- Enters a wafer pod's door and turns its latch by 90°.
- Datum: the front face of the first bearing, 14 mm behind the port door's face.
- Pod side, fixed by SEMI E62: a T head 13 x 4 mm on a Ø5 stem, its tip 11 mm proud of the door's face.
- It passes through a Ø12 hole in the door, which should stay nearly closed against air.
- Two bearings, bore 8, with a spacer fill 0 to 12.5 mm behind the datum. A lever's hub, bore 8, follows up to 23.5 mm; a Ø3 cross pin holds it at 19.5 mm, turned 20° from the head's long side.
- Torque: up to 3.5 N m if this latch jams.
- Clean room, frequent use; 800 a year.

The Ø5 stem decides the material. At 3.5 N m its shear stress is 16 x 3,500/(π x 5³) = 143 MPa. Soft 303 yields in shear at about 140 MPa, so it would twist in a jam. I use 420 and harden head and stem by induction to 50 HRC. The Ø8 journal is less loaded and stays soft.

The key is one turned piece. From the front come the head, 4 mm deep, and 7 mm of stem with 0.5 mm fillets at its ends. Then a plug of 11.6 mm fills the door's hole with 0.2 mm all round: it never rubs, yet leaves only a narrow path for air. A 10 mm collar behind it bears on the first bearing's inner ring, and the 8 mm journal runs 24 mm back through bearings and lever.

The head's two flats are milled after turning. The 3 mm hole for the cross pin is drilled at 20° to them, which fixes the lever's angle without any setting.

The model, in CadQuery:

```python
"""Latch key. SEMI E62 T key, upright while the pod door is latched to its shell. z = 0 is the shoulder on the front bearing."""

import cadquery as cq

SIDES = (-1, 1)

KEY_STEM = 5
KEY_HEAD = (13, 4)
KEY_NECK, KEY_NECK_R = 7, 0.5
KEY_PROUD = 11
DOOR_FLOOR = 14
KEY_JOURNAL, KEY_COLLAR = 8, 10
KEY_BLOCK_T = 14
LEVER_BOSS = 1.5
LEVER_T = 8
LEVER_HUB = 16
CROSS_PIN_D = 3
LEVER_TURN = 20

plug, collar, end = 5.8, KEY_COLLAR / 2, KEY_BLOCK_T + LEVER_BOSS + LEVER_T + 0.5
neck, tip, head = -DOOR_FLOOR - KEY_NECK, -DOOR_FLOOR - KEY_PROUD, KEY_HEAD[0] / 2

key = (
    cq.Workplane("XZ")
    .polyline([
        (0, tip), (head - 0.8, tip), (head, tip + 0.8), (head, neck - 0.5), (head - 0.5, neck), (KEY_STEM / 2, neck), (KEY_STEM / 2, -DOOR_FLOOR),
        (plug, -DOOR_FLOOR), (plug, -1), (collar, -1), (collar, 0), (KEY_JOURNAL / 2, 0), (KEY_JOURNAL / 2, end - 0.5), (KEY_JOURNAL / 2 - 0.5, end), (0, end),
    ])
    .close()
    .revolve(360, (0, 0, 0), (0, 1, 0))
)

# the stem has the smallest radius: round both of its ends
key = key.edges("%CIRCLE").edges(cq.selectors.RadiusNthSelector(0)).fillet(KEY_NECK_R)

# flats on both sides of the head
flats = (
    cq.Workplane("XY", origin=(0, 0, tip))
    .pushPoints([(side * (KEY_HEAD[1] + head) / 2, 0) for side in SIDES])
    .rect(head, KEY_HEAD[0])
    .extrude(neck + KEY_NECK_R - tip)
)

# cross pin hole, turned with the lever
cross_pin = (
    cq.Workplane("XZ", origin=(0, 0, KEY_BLOCK_T + LEVER_BOSS + LEVER_T / 2))
    .circle(CROSS_PIN_D / 2)
    .extrude(LEVER_HUB / 2, both=True)
    .rotate((0, 0, 0), (0, 0, 1), LEVER_TURN)
)

result = key.cut(flats).cut(cross_pin)
```
